The dark window in a small robot's face is fixed last, after the robot has passed its test, and there is no room for clips. This part holds it. Dimensions are from the window's centre, seen from the front.

- Window: rounded oblong (a superellipse of exponent 2.5), 57.4 × 41.5 × 1.2, to sit flush in a recess 1.7 deep.
- Recess floor: has an opening of 43.9 × 23.3 for the picture, which must stay clear, and three screw holes Ø4.1 at 3, 18.3 and ±17, −16.2.
- Window's back: a small gate mark at the middle of its right edge.
- The fixing must not show at the edge, and must allow the window to be prised off for repair.
- Cabin heat up to 70 °C.
- Needed: 20,000 a year.

Liquid glue would need curing time and could creep into the picture opening. A double-sided foam tape holds at once, evens out small errors in flatness and can still be prised apart. It is cut on a steel-rule die.

The recess leaves 1.7 − 1.2 = 0.5 mm, which sets the thickness. The outline stays 0.2 mm inside the window's edge, so no tape shows. The opening of 45.7 × 25.1 mm stands back 0.9 mm from the edge of the recess's own opening, which keeps a slightly misplaced frame out of the picture.

That leaves lands of about 5.7 mm at the middle of the sides and 8 mm at the middle above and below, which run over the screw holes. At the opening's four corners the frame narrows to about 2.1 mm, still enough for a window of 3 g. A half-round notch of 2.5 mm radius at the right edge clears the gate mark, which would otherwise lift the window there.

The part in OpenSCAD (millimetres):

```openscad
// Window tape.

$fn = 96;

FULLNESS = 2.5;
WINDOW_A = 28.7;
WINDOW_C = 20.75;
TAPE_T = 0.5;
LIT_W = 42.7;
LIT_H = 22.7;

TAPE = [LIT_W + 3, LIT_H + 2.4, 1.5];  // width, height, corner radius
TAPE_NOTCH = 5;

KNOTS = 32;  // points that the oblong's outline is drawn through
STEPS = 12;  // facets between two of them
eps = 0.01;

function oblong_point(a, c, k) =
    let (
        u = cos(360 * k / KNOTS),
        v = sin(360 * k / KNOTS),
        r = pow(pow(abs(u), FULLNESS) + pow(abs(v), FULLNESS), -1 / FULLNESS)
    )
    [a * r * v, -c * r * u];

// Tangents of a closed cubic spline with even knots.
// The curvature is continuous except at the seam, where the tangent
// is that of the cubic through the first four points.
function spline_tangents(p) =
    let (
        n = len(p),
        z = sqrt(3) - 2,
        reach = 12,
        weights = [for (k = [-reach:reach]) sqrt(3) / 2 * pow(z, abs(k))],
        smooth = [for (i = [0:n - 1])
            weights * [for (k = [-reach:reach])
                p[(i + k + 1 + n) % n] - p[(i + k - 1 + n) % n]]],
        seam = (-11 * p[0] + 18 * p[1] - 9 * p[2] + 2 * p[3]) / 6,
        change = seam - smooth[0]
    )
    [for (i = [0:n - 1])
        i == 0 ? seam : smooth[i] + change * (pow(z, i) + pow(z, n - i))];

function closed_spline(p) =
    let (n = len(p), m = spline_tangents(p))
    [for (i = [0:n - 1], j = [0:STEPS - 1])
        let (s = j / STEPS, q = (i + 1) % n)
        (1 + 2 * s) * pow(1 - s, 2) * p[i]
            + s * pow(1 - s, 2) * m[i]
            + s * s * (3 - 2 * s) * p[q]
            + s * s * (s - 1) * m[q]];

// The window's rounded oblong with bowed sides, 2a wide and 2c high.
module oblong(a, c) {
    polygon(closed_spline([for (k = [0:KNOTS - 1]) oblong_point(a, c, k)]));
}

module rounded_rectangle(w, h, r) {
    offset(r = r)
        square([w - 2 * r, h - 2 * r], center = true);
}

module tape() {
    difference() {
        linear_extrude(height = TAPE_T)
            oblong(WINDOW_A - 0.2, WINDOW_C - 0.2);
        translate([0, 0, -eps])
            linear_extrude(height = TAPE_T + 2 * eps)
                rounded_rectangle(TAPE[0], TAPE[1], TAPE[2]);
        // clears the window's gate mark
        translate([WINDOW_A, 0, -eps])
            cylinder(d = TAPE_NOTCH, h = TAPE_T + 2 * eps);
    }
}

tape();
```
